Racing quadcopters travel in a case with their camera lens exposed, and this part protects it there. The lens barrel is 10.5 mm across and 3.8 mm long, and its glass bulges 0.3 mm beyond the front rim; behind the barrel the camera steps down to 9.6 mm or less. Staff push the part on and pull it off with their fingers before each flight, for years, and it must stay put when the case is shaken. It carries no other load. Production is 1,500 a year.

Holding by friction alone, over and over, suits a soft elastic cup, so I mould it in TPE. The bore is 10.2 mm at the mouth, 0.3 mm under the barrel. The rubber stretches by about 3% and grips without a catch.

Inside it is 4.3 mm deep to the floor. That takes in the whole barrel, with 0.5 mm over at the mouth. A flat floor, pushed home, would land on the bulge of the glass with no clearance and could rub grit into it. So the floor has a hollow 8 mm across and 0.8 mm deep over the 7 mm glass, and stops on the barrel's rim, 0.5 mm clear of the glass. The cap is 6.8 mm long, which leaves a crown of 1.55 mm over the hollow; it bends less under a thumb than the 0.95 mm that a 6.2 mm cap would leave. A 0.4 mm chamfer at the mouth finds the barrel's edge.

The side wall is about 1.35 mm at the mouth and the crown 1.55 mm under its recess, enough to keep its shape between finger and thumb. The outside and the hollow taper by 1° and the bore by half of that, so the part leaves the mould cleanly. The mould parts at the mouth. A shallow recess of 0.15 mm lies inside the crown's rim.

The model, in CadQuery:

```python
"""Lens cap. Stands on its mouth. It covers the lens in storage, and comes off before the rotors run."""

from math import radians, sin
import cadquery as cq

LENS_D = 10.5
LENS_CAP_D, LENS_CAP_L, LENS_CAP_WALL, LENS_CAP_DRAFT = 12.9, 6.8, 1.7, 1
LENS_CAP_HOLLOW_D, LENS_CAP_HOLLOW = 8, 0.8  # in the floor, to clear the bulging glass
LENS_CAP_RIM, LENS_CAP_RECESS = 0.8, 0.15
LENS_CAP_GRIP = 0.3  # its bore is this much under the lens

lean, room = sin(radians(LENS_CAP_DRAFT)), LENS_CAP_L - LENS_CAP_WALL - LENS_CAP_HOLLOW
crown, bore = LENS_CAP_D / 2 - lean * LENS_CAP_L, (LENS_D - LENS_CAP_GRIP) / 2
cap = (
    cq.Workplane("XZ")
    .polyline([
        (LENS_CAP_D / 2, 0),
        (crown, LENS_CAP_L),
        (crown - LENS_CAP_RIM, LENS_CAP_L),
        (crown - LENS_CAP_RIM - LENS_CAP_RECESS, LENS_CAP_L - LENS_CAP_RECESS),
        (0, LENS_CAP_L - LENS_CAP_RECESS),
        (0, room + LENS_CAP_HOLLOW),
        (LENS_CAP_HOLLOW_D / 2 - lean * LENS_CAP_HOLLOW, room + LENS_CAP_HOLLOW),
        (LENS_CAP_HOLLOW_D / 2, room),
        (bore - lean * room / 2, room),
        (bore, 0),
    ])
    .close()
    .revolve(360, (0, 0, 0), (0, 1, 0))
)
cap = cap.faces(">Z").edges(cq.selectors.RadiusNthSelector(-1)).fillet(0.4)
floor = cap.faces("|Z").faces(">Z[1]")
cap = floor.edges(cq.selectors.RadiusNthSelector(-1)).fillet(0.25)  # small, so that the floor reaches the barrel's rim
cap = cap.faces("<Z").edges(cq.selectors.RadiusNthSelector(0)).chamfer(0.4)

result = cap
```
